A position switch reports that the cable door of a switchgear cell is shut; without its signal the breaker can't be closed. The switch needs a holder under a sheet-metal floor.

- Datum: the axis of the switch's plunger, which points forward at the door.
- With the door shut, its inner face is 27 mm in front of the switch's mounting face. The plunger has 3 mm of travel.
- The switch is 18 mm high and takes two M4 screws from behind, 14 and 34 mm to one side of the plunger.
- The floor's underside is 40 mm above the plunger. It has two holes for 4.8 mm rivets, 14 and 34 mm to the same side, 43 mm behind the door's face.
- Allow for 10 N on the plunger.
- Dry air, no maintenance.
- 400 a year.

Two faces at right angles are all that is needed, so the bracket is a single fold of 2 mm galvanised sheet. It is cut by laser with all its holes, and needs no coat afterwards.

The foot turns away from the door and puts the rivets 16 mm behind the switch's face. The foot is then out of the door's way, and the rivets can be set from below with the switch already fitted.

The sheet is 40 mm wide, 10 mm beyond the holes on either side. It ends 4 mm short of the plunger's axis, where the switch's own case carries the load. Its lower edge is level with the switch.

Under 10 N the plunger gives way by about 0.1 mm, little of its 3 mm travel. The holes are 4.5 mm for the M4 screws and 4.9 mm for the rivets.

The part in FreeCAD (millimetres):

```python
"""Switch bracket. Hangs the cable door's switch under the terminal box. Origin: behind the plunger."""

from math import cos, radians, sin

import FreeCAD as App
import Part
from FreeCAD import Vector


def polar(radius, angle, centre=(0, 0)):
    return centre[0] + radius * cos(radians(angle)), centre[1] + radius * sin(radians(angle))


DEPTH = 1100
T = 2  # body sheet, and its inner bend radius
RIVET_HOLE = 4.9
CLEAR = {4: 4.5, 5: 5.5, 6: 6.6, 8: 9, 10: 11, 12: 13}
DUCT_FLOOR = 600
SWITCH_W = 18
SWITCH_SCREWS = (14, 34)
SWITCH_TIP = 27
DOOR_SWITCH_AT, DOOR_SWITCH_RIVET_Y = (-190, 560), 1055  # x, z of the cable door's plunger


def folded(x, bottom, top, end, t=T):
    """Section at x of a strip that runs up the plane y = 0 and folds back to y = end under z = top."""
    centre = (-2 * t, top - 2 * t)

    def line(a, b):
        return Part.LineSegment(Vector(x, *a), Vector(x, *b)).toShape()

    def bend(radius):
        return Part.Arc(*[Vector(x, *polar(radius, angle, centre)) for angle in (0, 45, 90)]).toShape()

    return Part.Face(Part.Wire([
        line((0, bottom), (0, centre[1])),
        bend(2 * t),
        line((centre[0], top), (end, top)),
        line((end, top), (end, top - t)),
        line((end, top - t), (centre[0], top - t)),
        bend(t),
        line((-t, centre[1]), (-t, bottom)),
        line((-t, bottom), (0, bottom)),
    ]))


top, rivets, xs = DUCT_FLOOR - DOOR_SWITCH_AT[1], DOOR_SWITCH_RIVET_Y + T + SWITCH_TIP - DEPTH, [-u for u in SWITCH_SCREWS]
bracket = folded(xs[1] - 10, -SWITCH_W / 2, top, rivets - 10).extrude(Vector(xs[0] - xs[1] + 20, 0, 0))
for x in xs:
    bracket = bracket.cut(Part.makeCylinder(CLEAR[4] / 2, T + 2, Vector(x, -T - 1, 0), Vector(0, 1, 0)))
    bracket = bracket.cut(Part.makeCylinder(RIVET_HOLE / 2, T + 2, Vector(x, rivets, top - T - 1)))

result = bracket
Part.show(result)
```
